In a welding robot's elbow, this piece joins the arm's casting, a hollow reducer and the bearing that carries the turning forearm. Positions run forward from the casting's front face.

- Casting: an 84 mm bore, and eight M4 threads on a 94 mm circle.
- Reducer, from behind: its flange seats at −6 with eight M3 screws on a 73 mm circle. Its 64 mm pilot reaches to +9, and a 56 mm output turns inside.
- Crossed roller bearing: 50 x 80 x 13 mm, from +18 to +31.
- Clamp ring, 106 mm outside, in front of the bearing. The M4 screws pass through it and must clamp the bearing's outer ring at any tolerance.
- Loads: 62 N m tilting and 170 N radial at rest, twice that in motion; 44 N m peak torque.
- Needed: 60 a year.

Every interface is round and on one axis, so the housing is turned from 6061 bar, then drilled and tapped on the mill and anodised with its fits masked.

A 6 mm spigot, 83.96 mm in diameter, centres it in the casting. Inside, the bore steps from 64 mm for the reducer's pilot to 72 mm, and then to 80 mm for the bearing. The step from 72 to 80 leaves a 4 mm shoulder behind the outer ring and room round the turning output.

The front face stops at 30.6 mm, 0.4 short of the bearing. The clamp ring therefore always meets the bearing first, and the screws squeeze it instead of closing on the housing.

At 125 N m of tilt the most loaded M4 screw sees about 4 × 125 / (8 × 0.094) = 665 N. The 106 mm outside matches the ring.

The model, in CadQuery:

```python
"""J4 housing."""

import math
import cadquery as cq

PITCH = {3: 0.5, 4: 0.7, 5: 0.8, 6: 1, 8: 1.25, 10: 1.5, 12: 1.75, 16: 2}
CLEAR = {3: 3.4, 4: 4.5, 5: 5.5, 6: 6.6, 8: 9, 10: 11, 12: 13.5, 16: 17.5}
PLAY = 0.04  # off the diameter of a spigot

COLLAR_D = 106
J4_SPIGOT = 84
J4_BEARING = (50, 80, 13)
J4_BEARING_Z = 18
J4_RING_Z = 31
J4_BACK = -6
J4_PILOT = 64
# Bolt circles about Z: count, pitch circle diameter, thread, start angle
J4_RING_BOLTS = (8, 94, 4, 22.5)
J4_CASE_BOLTS = (8, 73, 3, 0)
NIP = 0.4  # left open beside the crossed roller bearing, so that the screws clamp its rings

EDGE = 0.5
PILOT_TOP = 10


def hole(bolts, z, d, depth):
    """Cutters of one bolt circle, going up from z."""
    count, pcd, _, start = bolts
    return (
        cq.Workplane("XY", origin=(0, 0, z))
        .polarArray(pcd / 2, start, 360, count)
        .circle(d / 2)
        .extrude(depth)
    )


def tapped(bolts, z, depth):
    """A blind thread, and the core hole that runs on under it."""
    m = bolts[2]
    core = hole(bolts, z, round(m - PITCH[m], 1), depth + math.ceil(2 * PITCH[m]))
    return hole(bolts, z, m, depth).union(core)


top = J4_RING_Z - NIP
spigot_r = (J4_SPIGOT - PLAY) / 2
collar_r = COLLAR_D / 2
pilot_r = J4_PILOT / 2
seat_r = J4_BEARING[1] / 2
shoulder_r = seat_r - 4

# The half section (radius, z)
body = (
    cq.Workplane("XZ")
    .polyline([
        (spigot_r, J4_BACK), (spigot_r, 0), (collar_r, 0), (collar_r, top),
        (seat_r, top), (seat_r, J4_BEARING_Z), (shoulder_r, J4_BEARING_Z),
        (shoulder_r, PILOT_TOP), (pilot_r, PILOT_TOP), (pilot_r, J4_BACK),
    ])
    .close()
    .revolve(360, (0, 0, 0), (0, 1, 0))
)

# Corners that stand out are chamfered
inner_corners = [(spigot_r, 0), (seat_r, J4_BEARING_Z), (shoulder_r, PILOT_TOP)]
body = (
    body.edges("%CIRCLE")
    .filter(lambda e: all(math.hypot(e.radius() - r, e.Center().z - z) > 0.01 for r, z in inner_corners))
    .chamfer(EDGE)
)

result = (
    body
    .cut(hole(J4_RING_BOLTS, 0, CLEAR[4], J4_RING_Z))
    .cut(tapped(J4_CASE_BOLTS, J4_BACK, 9))
)
```
